A compound gear passes the torque to a servo's output wheel. Heights are in mm from the top of the gear beneath, on which it rests.
- It turns on a fixed, hardened 1.5 mm pin. A thrust face limits it at 5.05.
- Driver: 10 teeth, module 0.3, shift +0.4, at 2.95 to 4.9, on an axis 7.5 to one side.
- Driven: 35 teeth, module 0.35, shift −0.4, 12.67 across, at −0.05 to 2.95, on an axis 8.4 to the other side.
- Above that wheel its shaft is 4.1 across, up to a collar at 5.1.
- The driver's gear has an 8.6 mm body below 2.95.
- At stall: 0.32 N m, with 142 N on the output teeth and 54 N on the driver's.
- Play at this gear reaches the horn almost directly.
- 100,000 a year, greased.

With 0.32 N m between wheel and pinion, a pressed joint on so small a hub would be the weak point, so both are one piece. A hob could not cut the pinion right up to the larger wheel; metal injection moulding can form it there. The gear is 42CrMo4, reamed and hardened.

The centres give the teeth: 2 × 7.5 ÷ 0.3 − 10 = 40 for the wheel, 2 × 8.4 ÷ 0.35 − 35 = 13 for the pinion. The pinion's root sees about 142 ÷ (2.9 × 0.35 × 0.32) = 440 MPa, well within hardened steel.

The wheel is on top, 1.7 mm thick, and passes over the output wheel with 0.2 mm between them. At 12.36 mm across it clears the output's 4.1 mm shaft by 0.17 mm.

The bore is 1.515 mm, 0.015 mm over the pin, and runs the full 4.85 mm, which keeps the gear from tilting under its two offset loads. Lead-ins at both ends let the pin enter after the gear is in mesh.

CAD program (CadQuery, mm):

```python
"""Third gear. Wheel and pinion in one. It is fitted the other way up, with the wheel on top."""

import math
import cadquery as cq

LEAD_IN = 0.3
PRESSURE_ANGLE, ROOT_FILLET = 20, 0.3  # the fillet in modules


class Teeth:
    def __init__(self, module, count, shift, topping, thinning):
        self.module, self.count, self.shift = module, count, shift
        self.topping, self.thinning = topping, thinning  # topping, in modules, blunts the tips; thinning, in mm, gives the backlash


THIRD_WHEEL = Teeth(0.3, 40, -0.4, 0, 0.015)
THIRD_PINION = Teeth(0.35, 13, 0.4, 0.1, 0.03)
THIRD_Z, THIRD_WHEEL_T, GEARS_TOP = 22.6, 1.7, 27.45
THIRD_H = GEARS_TOP - THIRD_Z
CENTRE_PIN_D = 1.5
GEAR_PLAY = 0.015


def tip_r(gear):
    return gear.module * (gear.count / 2 + 1 + gear.shift - gear.topping)


def root_r(gear):
    return gear.module * (gear.count / 2 - 1.25 + gear.shift)


def polar(radius, degrees):
    return radius * math.cos(math.radians(degrees)), radius * math.sin(math.radians(degrees))


def toothed(gear, height):
    """Involute gear, height thick, with filleted roots and a tooth on +X."""
    pressure, pitch = math.radians(PRESSURE_ANGLE), gear.module * gear.count / 2
    base, root, beyond = pitch * math.cos(pressure), root_r(gear), tip_r(gear) + gear.module / 10
    thickness = gear.module * (math.pi / 2 + 2 * gear.shift * math.tan(pressure)) - gear.thinning
    start = max(base, root + 0.4 * gear.module)

    def on_flank(radius, side):
        roll = math.acos(min(base / radius, 1))
        half_tooth = thickness / (2 * pitch) + math.tan(pressure) - pressure - math.tan(roll) + roll
        return polar(radius, side * (180 / gear.count - math.degrees(half_tooth)))

    low, high = [
        [on_flank(start + (beyond - start) * (k / 4) ** 1.5, side) for k in range(5)]
        for side in (-1, 1)
    ]
    gap = (
        cq.Workplane("XY")
        .moveTo(*on_flank(root, -1))
        .lineTo(*low[0])
        .threePointArc(low[1], low[2])
        .threePointArc(low[3], low[4])
        .lineTo(beyond + gear.module, 0)
        .lineTo(*high[4])
        .threePointArc(high[3], high[2])
        .threePointArc(high[1], high[0])
        .lineTo(*on_flank(root, 1))
        .threePointArc((root, 0), on_flank(root, -1))
        .close()
        .extrude(height)
        .edges("|Z")
        .edges("<X")
        .fillet(ROOT_FILLET * gear.module)
        .val()
    )
    gaps = [
        gap.rotate(cq.Vector(0, 0, 0), cq.Vector(0, 0, 1), (k + 0.5) * 360 / gear.count)
        for k in range(gear.count)
    ]
    blank = cq.Workplane("XY").circle(tip_r(gear)).extrude(height)
    return cq.Workplane(obj=blank.val().cut(*gaps)).clean()


def gear_bore(d, z_low, z_high):
    """The room of a gear's bore, with a slim lead-in at each end."""
    r, r_mouth = d / 2, d / 2 + LEAD_IN / 2
    return (
        cq.Workplane("XZ")
        .polyline([
            (0, z_low),
            (r_mouth, z_low),
            (r, z_low + LEAD_IN),
            (r, z_high - LEAD_IN),
            (r_mouth, z_high),
            (0, z_high),
        ])
        .close()
        .revolve(360, (0, 0, 0), (0, 1, 0))
    )


result = (
    toothed(THIRD_WHEEL, THIRD_WHEEL_T)
    .union(toothed(THIRD_PINION, THIRD_H - THIRD_WHEEL_T).translate((0, 0, THIRD_WHEEL_T)))
    .cut(gear_bore(CENTRE_PIN_D + GEAR_PLAY, 0, THIRD_H))
)
```
